- Base plate of the gripper with which a small robot carries a lattice cell.
- Datum: plate centre, underside on the cell's face. The +x axis points away from the carrying arm's pivot, which is at x = -50.8 mm.
- The cell's four beams lie square to the 45 degree directions. Guide tabs outside the two beams away from the pivot have inner faces 36.1 mm from the centre.
- Ridges below, with tabs or arms above them: 2 mm screws 29.5 mm out in each 45 degree direction, 15 mm to either side.
- Key servo: output on the centre, case 13 mm wide from x = 6.5 to -22.5, its upright corners rounded to 1.2 mm, passing through the plate. Flange holes at x = 9.5 and -25.5. It must centre the key.
- Two arms on top: 2.2 mm screws at (-10.3, ±13.1); 2.5 mm pegs at (-24.8, ±13.1) and (-10.3, ±24.5).
- Load: up to 1.9 N m about the pivot when a cell is peeled off.
- Six a year, indoors.

Everything on this plate is a hole or an edge in one plane, so a flat sheet does the job. I use stock 1.6 mm glass-epoxy, drilled and routed like a bare circuit board: stiff, accurate and free of tooling cost at six a year.

The outline is an eight-sided plate with its long flats 35.9 mm from the centre, which clears the guide tabs by 0.2 mm. The servo's slot is 29.3 x 13.3 mm, only 0.15 mm larger than the case all round, because the slot itself centres the key. Its corners have a 1.2 mm radius that a small router can cut.

Ten 2.2 mm holes take the 2 mm screws and two of 2.5 mm take the arm screws. Four 2.6 mm holes fit the arms' pegs closely, so that the pegs and not the screws place the arms.

The part in build123d (millimetres):

```python
"""Grip plate, with its underside on z = 0.

The x axis here points square to a beam. The brief's +x, away from the pivot, lies at 45 degrees, midway between x and y.
"""

import math
from build123d import *

PITCH = 101.6
NODE = PITCH / 2  # from a face's centre to its corners
CLEAR_20 = 2.2
CLEAR_22 = 2.5
CLEAR_30 = 3.3
PEG_FIT = 2.6
HORN_TOP = 43.5
MINI_NEAR, MINI_FAR, MINI_W = 6.5, 22.5, 13
MINI_HOLES = [(-9.5, 0), (25.5, 0)]
SLOT_ROOM = 0.15
PLATE_T, PLATE_FLAT, PLATE_CORNER, PLATE_R = 1.6, 35.9, 38.5, 1.2
RIDGE_SCREWS = [(29.5, -15), (29.5, 15)]
FOOT_SERVO_WAY, GRIP_SERVO_WAY = 270, 225  # where the key servo's body points
SWITCH_CORNERS = (45, 225)
SWITCH_SCREWS = [(33.5, -3.25), (33.5, 3.25)]
FRAME_WAY, RING_WAY = 90, 180
MOUNT_AT = 22
MOUNT_SCREWS = {FRAME_WAY: [(MOUNT_AT, y) for y in (-7, 2, 11)], RING_WAY: [(MOUNT_AT, y) for y in (-5, 5)]}
MOUNT_PEGS = {FRAME_WAY: [(MOUNT_AT, y) for y in (-12, 17)], RING_WAY: [(MOUNT_AT, y) for y in (-11, 11)]}
PILLAR_AT = 12.2
PILLARS = [(x * PILLAR_AT, y * PILLAR_AT) for x in (-1, 1) for y in (-1, 1)]
TOE_AT = 17.5
TOES = [(TOE_AT, side * PILLAR_AT) for side in (-1, 1)]
SERVO_Y = 18  # bottom of the case of a servo in the robot's legs, not of the key servo; its output points to -y
FORK_IN = 23.8
HORN_SUNK = HORN_TOP - SERVO_Y - FORK_IN  # how deep a horn lies in what it drives
ARM_SERVO_Y = -57
ARM_WEB_OUT = -(ARM_SERVO_Y + HORN_TOP) + HORN_SUNK
ARM_WEB_T = 4.2
ARM_TIE_X, ARM_TIE_Y = 40.5, ARM_WEB_OUT - ARM_WEB_T / 2  # the screw at each web's end
ARM_PEGS = [(26, ARM_TIE_Y), (ARM_TIE_X, 24.5)]


def polar(r, degrees):
    return r * math.cos(math.radians(degrees)), r * math.sin(math.radians(degrees))


def turned(points, degrees):
    c, s = polar(1, degrees)
    return [(x * c - y * s, x * s + y * c) for x, y in points]


def outline(points):
    """A polygon through its corners, facing +z."""
    area = sum(a[0] * b[1] - b[0] * a[1] for a, b in zip(points, points[1:] + points[:1]))
    return Face(Wire.make_polygon(points if area > 0 else points[::-1]))


def plate_outline():
    side = PLATE_CORNER * math.sqrt(2) - PLATE_FLAT
    return [p for k in range(4) for p in turned([(PLATE_FLAT, -side), (PLATE_FLAT, side)], 90 * k)]


def plate_slot(way):
    """Corners of the key servo's opening."""
    near, far, side = -MINI_NEAR - SLOT_ROOM, MINI_FAR + SLOT_ROOM, MINI_W / 2 + SLOT_ROOM
    return turned([(near, -side), (far, -side), (far, side), (near, side)], way)


def plate_holes(foot):
    """Places of the plate's holes, by diameter."""
    small = [p for k in range(4) for p in turned(RIDGE_SCREWS, 90 * k)] + turned(MINI_HOLES, FOOT_SERVO_WAY if foot else GRIP_SERVO_WAY)
    if not foot:
        ties, pegs = (turned([(x - NODE, side * y) for x, y in places for side in (-1, 1)], 45) for places in ([(ARM_TIE_X, ARM_TIE_Y)], ARM_PEGS))
        return {CLEAR_20: small, CLEAR_22: ties, PEG_FIT: pegs}
    small += [p for a in SWITCH_CORNERS for p in turned(SWITCH_SCREWS, a)]
    mounts, pegs = ([p for way, spots in places.items() for p in turned(spots, way)] for places in (MOUNT_SCREWS, MOUNT_PEGS))
    return {CLEAR_20: small, CLEAR_22: PILLARS, CLEAR_30: mounts, PEG_FIT: TOES + pegs}


foot = False

with BuildPart(mode=Mode.PRIVATE) as plate:
    with BuildSketch() as blank:
        add(outline(plate_outline()))
        add(outline(plate_slot(FOOT_SERVO_WAY if foot else GRIP_SERVO_WAY)), mode=Mode.SUBTRACT)
        fillet(blank.vertices(), PLATE_R)
        for d, places in plate_holes(foot).items():
            with Locations(*places):
                Circle(d / 2, mode=Mode.SUBTRACT)
    extrude(amount=PLATE_T)

result = plate.part
```
